Job: take the drive from a micro servo's motor pinion and pass it on, slower, to the next wheel. The gear spins freely on a fixed, ground 1 mm steel pin. Heights are from the seat round that pin.

On one side, 5.6 mm away, is the motor pinion: 9 teeth, module 0.185, tip diameter 2.2, height -0.2 to 2.0. Opposite, 5.8 mm away, is the driven wheel: 35 teeth, module 0.265, tip diameter 9.75, height 1.2 to 1.95. It turns on a shaft whose 1.7 mm shoulder comes up past this gear's wheel to 1.15. Both have 20 degree teeth. The reductions wanted are about 5.8 and 4.4. Another gear's hub turns on the same pin from 2.05 up. The well round the seat is 10 mm across.

At stall the second mesh carries 6.8 N; free speed is 4,500 rpm. There is grease, and moisture from the air. Side play on the pin adds to the servo's free play, so keep it small. 1,000,000 a year.

Two reductions on one pin make this a compound gear: a 52-tooth wheel below and an 8-tooth pinion above, moulded in one piece. PA6-GF30 suits the load. I estimate 84 MPa at the pinion's roots at stall with one tip loaded, against about 100 for the moist material.

The wheel is 9.7 mm across and 0.8 thick, which leaves 0.35 mm under the driven wheel and 0.1 mm beside the shoulder of its shaft. The pinion is 2.84 mm across. Its rim over the bore is only 0.35 mm, hard to fill in a glass-filled grade, so it is just 1.15 long and ends 0.05 mm above the driven wheel. The whole gear is 1.95 high and has 0.05 mm of end play at each end.

The bore is 1.03 mm for little side play; it needs a ground core pin. Three gates sit in dimples 0.25 deep under the wheel, so their stubs can't rub. The pinion's upper tooth ends are bevelled to slide into mesh.

The model, in build123d:

```python
"""First gear. Z = 0 is the wheel's underside, 0.05 above the seat round the pin; the motor pinion lies toward +X, the driven wheel toward -X."""

from collections import namedtuple
from math import acos, cos, hypot, pi, radians, sin, sqrt, tan
from build123d import *

DECK_Z = 16.3
GEAR_CENTRES = 5.8
MOTOR_CENTRES = 5.6
FINE_LEAD_IN = 0.1
TAPER = 0.05
Gear = namedtuple("Gear", "module teeth shift tip_r root_r")
PRESSURE_ANGLE, TIP_CLEARANCE = radians(20), 0.06
BACKLASH = 0.03  # with the gears centred; the play in their bores adds to it


def involute(angle):
    return tan(angle) - angle


def stage(module, teeth, tip_ds, pinion_shift, centres):
    """A pinion, shifted against undercut, and the wheel whose profile shift makes the pair run at these centres."""
    working_angle = acos(module * sum(teeth) / 2 * cos(PRESSURE_ANGLE) / centres)
    shifts = (involute(working_angle) - involute(PRESSURE_ANGLE)) * sum(teeth) / (2 * tan(PRESSURE_ANGLE))
    pinion_r, wheel_r = (d / 2 for d in tip_ds)
    return (Gear(module, teeth[0], pinion_shift, pinion_r, centres - wheel_r - TIP_CLEARANCE),
            Gear(module, teeth[1], shifts - pinion_shift, wheel_r, centres - pinion_r - TIP_CLEARANCE))


MOTOR_PINION, FIRST_WHEEL = stage(0.185, (9, 52), (2.2, 9.7), 0.65, MOTOR_CENTRES)
FIRST_PINION, SECOND_WHEEL = stage(0.265, (8, 35), (2.84, 9.75), 0.5, GEAR_CENTRES)
RUNNING_PLAY = 0.03
END_PLAY = 0.05
FIRST_FACE = 0.8
SECOND_FACE = 0.75
FIRST_GAP = 0.35
WELL_DEPTH = 0.4
PIN_SEAT_H = 0.1
PIN_SEAT_Z = DECK_Z - WELL_DEPTH + PIN_SEAT_H
FIRST_Z = PIN_SEAT_Z + END_PLAY
SECOND_Z = FIRST_Z + FIRST_FACE + FIRST_GAP
FIRST_H = SECOND_Z + SECOND_FACE + END_PLAY - FIRST_Z
THRUST_HUB_D = 1.7
GATE_RING_D, DIMPLE_D, DIMPLE_DEPTH, TOOTH_END_BEVEL = 4.4, 1.3, 0.25, 0.15
PIN_D = 1
UP = (Align.CENTER, Align.CENTER, Align.MIN)
DOWN = (Align.CENTER, Align.CENTER, Align.MAX)


def polar(r, angle):
    return r * cos(angle), r * sin(angle)


def teeth(gear, first_tooth, z=0):
    """Involute teeth with fully rounded roots; the first points along first_tooth degrees."""
    m, count, shift, tip_r, root_r = gear
    base_r, step = m * count / 2 * cos(PRESSURE_ANGLE), 2 * pi / count
    thickness = m * (pi / 2 + 2 * shift * tan(PRESSURE_ANGLE)) - BACKLASH / 2

    def half_angle(r):
        return thickness / (m * count) + involute(PRESSURE_ANGLE) - involute(acos(min(base_r / r, 1)))

    # The root's round touches both flanks; they begin there, or at the base circle
    round_r = 0
    for _ in range(20):
        round_r = base_r * (step / 2 - half_angle(root_r + round_r))
    foot_r = hypot(base_r, max(sqrt(max((root_r + round_r) ** 2 - base_r ** 2, 0)) - round_r, 0))
    flank = [(r, half_angle(r)) for r in (foot_r, (foot_r + tip_r) / 2, tip_r)]
    edges = []
    for k in range(count):
        middle = radians(first_tooth) + k * step
        rising, falling = [polar(r, middle - half) for r, half in flank], [polar(r, middle + half) for r, half in reversed(flank)]
        land = [rising[-1], polar(tip_r, middle), falling[0]]
        root = [falling[-1], polar(root_r, middle + step / 2), polar(foot_r, middle + step - flank[0][1])]
        edges += [Edge.make_three_point_arc(*points) for points in (rising, land, falling, root)]
    return Pos(0, 0, z) * Face(Wire(edges))


def gap_toward(gear, direction):
    """The direction of the first tooth when a gap faces this way."""
    return direction + 180 / gear.teeth


def tooth_ends(gear, z):
    """What bevels a pinion's teeth at its end z: they slide into mesh, and only the ring inside their roots bears on the next gear."""
    with BuildPart() as ring:
        with BuildSketch(Plane.XZ):
            Polygon((gear.root_r - TAPER, z), (gear.tip_r + TAPER, z - TOOTH_END_BEVEL), (gear.tip_r + TAPER, z), align=None)
        revolve(axis=Axis.Z)
    return ring.part


def gate_dimples():
    """Three dimples in a wheel's underside, which keep the gates' stubs below its face."""
    with BuildPart() as dimples:
        with PolarLocations(GATE_RING_D / 2, 3):
            Cone(DIMPLE_D / 2, DIMPLE_D / 2 - FINE_LEAD_IN, DIMPLE_DEPTH, align=UP)
    return dimples.part


wheel = FIRST_WHEEL
wheel_faces = 0
face = FIRST_FACE
pinion = FIRST_PINION
pinion_faces = 180
height = FIRST_H
shaft_d = PIN_D
hub_h = 0

with BuildPart() as gear:
    extrude(teeth(wheel, gap_toward(wheel, wheel_faces)), face)
    extrude(teeth(pinion, pinion_faces, face), height - face)
    add(tooth_ends(pinion, height), mode=Mode.SUBTRACT)
    if hub_h:
        Cone(THRUST_HUB_D / 2 - TAPER, THRUST_HUB_D / 2, hub_h, align=DOWN)
    with Locations(Plane((0, 0, -hub_h), z_dir=(0, 0, -1))):
        CounterSinkHole((shaft_d + RUNNING_PLAY) / 2, shaft_d / 2 + FINE_LEAD_IN, height + hub_h, 60)
    add(gate_dimples(), mode=Mode.SUBTRACT)

result = gear.part
```
